A robot's turret must turn 191° either way before it is stopped, so the stop has to move aside. This part slides on a hardened 10 mm rod and is pushed by a pin on the turret until it meets a buffer.

Take the rod's centre at mid-travel as datum. The turret's axis is vertical and 67 mm in front; its wall has a radius of 56 mm. The pin is radial, of hardened steel, 12 mm thick, reaches out to a radius of 74 mm and runs 21 mm above the rod. At mid-range it is on the turret's far side. Buffers 25 mm across sit on the rod, with faces 37.7 mm to each side. A flat wall stands 15.5 mm behind the rod and a floor 18 mm below. The pin pushes with up to 1.8 kN while a buffer gives 9.5 mm. Grease is allowed, loose particles are not. 150 a year.

The pin needs something to push at its own height, and the block must not jam on the rod. I mill the dog from 440C stainless steel in one piece, have it hardened to 58 HRC and leave it bare. Hardening moves the bore a little, so it is honed to size afterwards.

A 12 mm peg stands 64 mm from the turret's axis. At 191° its centre is 64 tan 11° + 12 / cos 11° = 24.7 mm aside. With a body 26 mm long, the end face then meets the buffer at 37.7 mm. The push acts 8 mm above the peg's root: 1,800 x 8 / 170 mm³ = 85 MPa, well within the hardened steel.

The peg's surface is what asks for steel. Pin and peg cross and touch at a point. On a dog of 7075, 1.8 kN would make a peak pressure of some 3,200 MPa there, and 7075 starts to yield at about 800 MPa. A hard stop would dent the peg and crack its anodising, which then sheds particles. Steel on steel the peak is some 5,000 MPa, which leaves a dent of a few thousandths of a millimetre, but there is no coat to flake. The price is weight: 160 g, where 7075 would weigh 58 g.

On its return the pin meets the waiting peg at a slant of up to 31° and shoves it outward as well. A 6 mm heel behind the peg rises to the same height, 26 mm above the rod, and bears on the wall, so the dog can't tip. The back runs 0.3 mm off the wall, and the bore is 10.06 mm.

CAD program (FreeCAD, mm):

```python
"""Turn dog. Its heel takes the pin's slanting push to the bracket's wall at the pin's own height, so that it can't cock. Bore, back and peg run in clean-room grease.
440C stainless steel, hardened to 58 HRC and left bare; the bore is honed to size after hardening."""

import FreeCAD as App
import Part
from FreeCAD import Vector

RIGHT = Vector(1, 0, 0)
DOG_ROD = (10, 191)
DOG_ROD_Y = 67
DOG_PLAY = (0.06, 0.3)
DOG_L, DOG_Y, DOG_Z, DOG_PEG, DOG_PEG_Y = 26, (-9.5, 12), (-17, 13), (12, 26), 64  # across and up from the rod; peg: across, top
DOG_WALL = (15.5, 19.5)
DOG_HEEL_T = 6


def block(x0, x1, y0, y1, z0, z1):
    return Part.makeBox(x1 - x0, y1 - y0, z1 - z0, Vector(x0, y0, z0))


back = DOG_WALL[0] - DOG_PLAY[1]
body = block(-DOG_L / 2, DOG_L / 2, DOG_Y[0], back, *DOG_Z)
heel = block(-DOG_L / 2, DOG_L / 2, back - DOG_HEEL_T, back, DOG_Z[1], DOG_PEG[1])
peg = Part.makeCylinder(DOG_PEG[0] / 2, DOG_PEG[1] - DOG_Z[1], Vector(0, DOG_PEG_Y - DOG_ROD_Y, DOG_Z[1]))
bore = Part.makeCylinder((DOG_ROD[0] + DOG_PLAY[0]) / 2, DOG_L, Vector(-DOG_L / 2, 0, 0), RIGHT)

result = body.multiFuse([heel, peg]).cut(bore).removeSplitter()
Part.show(result)
```
